The forearm of a robot is made of two parallel steel ribs, 50 mm thick, with their inner faces 100 mm apart. At the elbow each rib ends in a round disc of 215 mm radius about the joint's axis.

Close the drum between these discs, and let the closure brace the ribs against each other. When the turret starts or stops, the forearm is bent sideways by up to 11 kNm there. The discs have lightening holes that reach out to a radius of 183 mm. Your part must stay outside them and inside the discs' rims.

Grit and oil mist surround it. Everything here is welded, then painted. We make 12 robots a year.

Bent sideways, the two ribs try to slide along each other. Their middles are 150 mm apart, so 11 kNm becomes 11 / 0.15 = 73 kN of shear between them. A closed ring takes that all round.

I cut a strip of 8 mm S355, 100 mm wide, roll it shut and weld its seam, with a root gap of 0.4 mm. The ring's section is about 10,600 mm². The peak shear in a thin ring is twice the mean, so about 14 MPa. The stress is low because 8 mm is there for rolling true and welding to 50 mm plate.

The outside is 428 mm, which leaves a 1 mm step inside the discs' rims. That is too little for the weld: a 1 mm fillet has a throat of 0.7 mm, and would carry 14 x 8 / 0.7 = 160 MPa at each start and stop. So both edges of the strip have a bevel of 5 mm at 45 degrees on the outside, which the weld fills. With 3 mm of sound throat the weld has 37 MPa. The inside radius of 206 mm clears the lightening holes by 23 mm.

CAD program (build123d, mm):

```python
"""Elbow shell."""

import math
from collections import namedtuple
from build123d import *

Via = namedtuple("Via", "x y")  # a point that an arc of an outline passes through


def polar(centre, radius, angle):
    return (centre[0] + radius * math.cos(math.radians(angle)), centre[1] + radius * math.sin(math.radians(angle)))


def arc(centre, radius, start, end):
    """Three points of an outline: an arc about centre, from one angle to another."""
    return [polar(centre, radius, start), Via(*polar(centre, radius, (start + end) / 2)), polar(centre, radius, end)]


def outline(*points):
    """A face through points: (x, y) a corner, (x, y, r) a rounded corner, Via(x, y) the middle of an arc."""
    path = []
    for k, point in enumerate(points):
        if len(point) == 2:
            path.append(point)
            continue
        corner = Vector(*point[:2])
        a, b = ((Vector(*points[i % len(points)][:2]) - corner).normalized() for i in (k - 1, k + 1))
        half = math.radians(a.get_angle(b)) / 2
        leg, crown = point[2] / math.tan(half), corner + (a + b).normalized() * (point[2] / math.sin(half) - point[2])
        path += [tuple(corner + a * leg)[:2], Via(crown.X, crown.Y), tuple(corner + b * leg)[:2]]
    edges = []
    for k, point in enumerate(path):
        before, after = Vector(*path[k - 1]), path[(k + 1) % len(path)]
        if isinstance(point, Via):
            edges.append(Edge.make_three_point_arc(before, Vector(*point), Vector(*after)))
        elif not isinstance(after, Via) and math.dist(point, after) > 1e-6:
            edges.append(Edge.make_line(point, after))
    return Face(Wire(edges))


def sector(centre, inner, outer, start, end):
    return outline(*arc(centre, outer, start, end), *arc(centre, inner, end, start))


RIB_GAP = 100
ELBOW_R = 215
SHELL_T = 8
EDGE_BEVEL = 5  # at 45 degrees, on the outside of both edges; the welds to the ribs fill it
outer = 2 * ELBOW_R - 2
wall = SHELL_T
height = RIB_GAP

gap = math.degrees(0.4 / outer)
with BuildPart() as part:
    with BuildSketch():
        add(sector((0, 0), outer / 2 - wall, outer / 2, gap - 90, 270 - gap))
    extrude(amount=height)
    for z, way in ((0, 1), (height, -1)):  # what is cut off is drawn 1 mm past the strip's faces
        revolve(Plane.XZ * outline((outer / 2 - EDGE_BEVEL - 1, z - way), (outer / 2 + 1, z - way), (outer / 2 + 1, z + way * (EDGE_BEVEL + 1))), Axis.Z, mode=Mode.SUBTRACT)

result = part.part
```
